Fitters reach a cable clip inside a robot's lower arm through an opening, and this cover closes it.

Measure from the shoulder axis along the arm, and sideways from the arm's centre line. The opening runs from 154 to 254 mm and is 88 mm wide. Round it lies a milled face, from 132 to 276 mm and 132 mm wide, with corners of 8 mm radius. It has four M6 threads, 11 mm deep, at ±56 mm, 142 and 266 mm along. The screws are 12 mm long.

The arm swings at 175°/s among grinding dust and splashes, and the joint has to keep both out with a film of sealant. Nothing presses on the cover except its screws and the odd knock. It comes off only for cable work. Quantity: 1,500 a year.

Nothing here calls for a bend or a milled surface, so the hatch is a flat piece of 3 mm S355, laser cut. The sheet is stiff enough to press the sealant between screws 112 and 124 mm apart, and it leaves 9 mm of each screw in its thread.

The plate measures 130 × 142 mm. That is 1 mm inside the milled face along each side and 0.4 mm at its rounded corners, so its edge never hangs over the casting. It overlaps the opening by 21 mm on every side, which gives the sealant a wide land with the screws in the middle of it.

The holes are 6.6 mm and sit 9 mm from the edges. The four corners are cut off by 4 mm, so that they stay within the face's rounded ones and no sharp point stands out on a moving arm. The plate is symmetrical from side to side.

The model, in CadQuery:

```python
"""Arm hatch."""

import cadquery as cq

CLEARANCE = {4: 4.5, 5: 5.5, 6: 6.6, 8: 9, 10: 11, 12: 13.5, 16: 17.5, 20: 24}


def corners(a0, a1, b0, b1):
    return [(a0, b0), (a1, b0), (a1, b1), (a0, b1)]


def mirrored(half, flip):
    """An outline from one half of it; flip is the coordinate that changes sign."""
    return half + [(-a, b, *r) if flip == 0 else (a, -b, *r) for a, b, *r in reversed(half)]


BRACKET_T = 3
HATCH_SCREWS = corners(-56, 56, 142, 266)
HATCH = mirrored([(61, 133), (65, 137), (65, 271), (61, 275)], 0)

result = (
    cq.Workplane("XY")
    .polyline(HATCH)
    .close()
    .pushPoints(HATCH_SCREWS)
    .circle(CLEARANCE[6] / 2)
    .extrude(BRACKET_T)
)
```
